A two-bladed drone rotor turns anticlockwise, seen from above, and must lift 30 N in hover near 3,750 rpm and 50 N at 4,900 rpm with no more than 1.3 N m. Design one of its blades. It swings on an upright 4.96 mm shoulder screw, 24 mm from the rotor's axis, between a 10 mm nylon washer below and a 10 mm rubber one above; with the rubber squeezed from 1.5 to 1.2 mm, they leave 4.8 mm for it. For transport it folds 120° to either side, where it should stop against a round boss of 25.5 mm diameter on the rotor's axis. The next rotor's axis is 578 mm away and its propeller is equally large. Blades meet dust, spray and the odd stalk, and spares must match; 1,200 of this hand are made a year.

Twisted, alike and replaceable, 1,200 blades a year suit a small mould; I use PA6-GF30. The tip runs on a 533 mm circle, 45 mm from the next propeller. The pitch is 178 mm with 7% camber. Seen from above, the blade is widest, 51.5 mm, at 52 mm from the pivot and narrows to 16 mm at the tip, while the thickness falls from 4.2 to 1.7 mm. The trailing edge stays 0.9 mm thick so that it fills.

The root is a 16 mm wide slab, 4.8 mm thick. Its straight sides meet the boss at 120°. At full speed the blade pulls 0.026 × 0.116 × 513² = 790 N, which is 15 MPa beside the pivot hole.

Bending is the weak point. Lift alone would put about 150 MPa where the slab meets the thinner blade. Centrifugal force relieves part of this as the blade flexes; a spin test must show how much.

CAD program (build123d, mm):

```python
"""Left blade. For a rotor that turns anticlockwise, seen from above.

The origin is on the pivot's axis, at half the root's thickness; x runs out to the tip and z up.
"""

import math
from build123d import *

PROP_D = 533
PROP_PITCH = 178
PIVOT_R = 24
ROOT_T = 4.8
ROOT_W, ROOT_END, PIVOT_D = 16, 15, 5
TIP = PROP_D / 2 - PIVOT_R
BLADE_INNER = [(13, 7.4, -7.4, 4.2, 0), (22, 8.8, -10.5, 4.2, 0.3), (32, 11.8, -19, 4.2, 0.7), (42, 14.3, -28, 4.2, 0.92), (52, 15.5, -36, 4.2, 1)]
BLADE_OUTER = [BLADE_INNER[-1], (90, 14.8, -27, 3.6, 1), (128, 12.8, -19.5, 3, 1), (166, 10.8, -14.5, 2.4, 1), (204, 9, -11.3, 2, 1), (TIP, 7.2, -9, 1.7, 1)]
CAMBER = 0.07  # 30 N at 3,750 rpm and 51 N at 4,900
EDGE_T = 0.9  # a blunt trailing edge that fills in the mould


def blade_lines(span, front, back, thickness, share):
    """Upper face, lower face and middle line of a section, as (x, y, z) from the leading to the trailing edge."""
    slope = share * PROP_PITCH / (2 * math.pi * (span + PIVOT_R))
    upper, lower, middle = [], [], []
    for along, full in ((0, 0), (0.04, 0.5), (0.14, 0.86), (0.32, 1), (0.55, 0.85), (0.78, 0.5), (1, 0)):
        y = front + (back - front) * along
        z = y * slope + 4 * share * CAMBER * (front - back) * along * (1 - along)
        half = (EDGE_T + (thickness - EDGE_T) * full) / 2
        upper.append((span, y, z + half)), lower.append((span, y, z - half)), middle.append((span, y, z))
    return upper, lower, middle


def blade_section(*row):
    upper, lower, _ = blade_lines(*row)
    steps = [0, 0.06, 0.16, 0.33, 0.55, 0.78, 1]
    edges = [Edge.make_spline([Vector(p) for p in side], parameters=steps) for side in (upper, lower)]
    return Face(Wire([edges[0], Edge.make_line(upper[-1], lower[-1]), edges[1], Edge.make_line(lower[0], upper[0])]))


with BuildPart() as blade:
    with BuildSketch():
        Circle(ROOT_W / 2)
        Rectangle(ROOT_END, ROOT_W, align=(Align.MIN, Align.CENTER))
        Circle(PIVOT_D / 2 + 0.1, mode=Mode.SUBTRACT)
    extrude(amount=ROOT_T / 2, both=True)
    loft([blade_section(*row) for row in BLADE_INNER])
    loft([blade_section(*row) for row in BLADE_OUTER])

result = blade.part
```
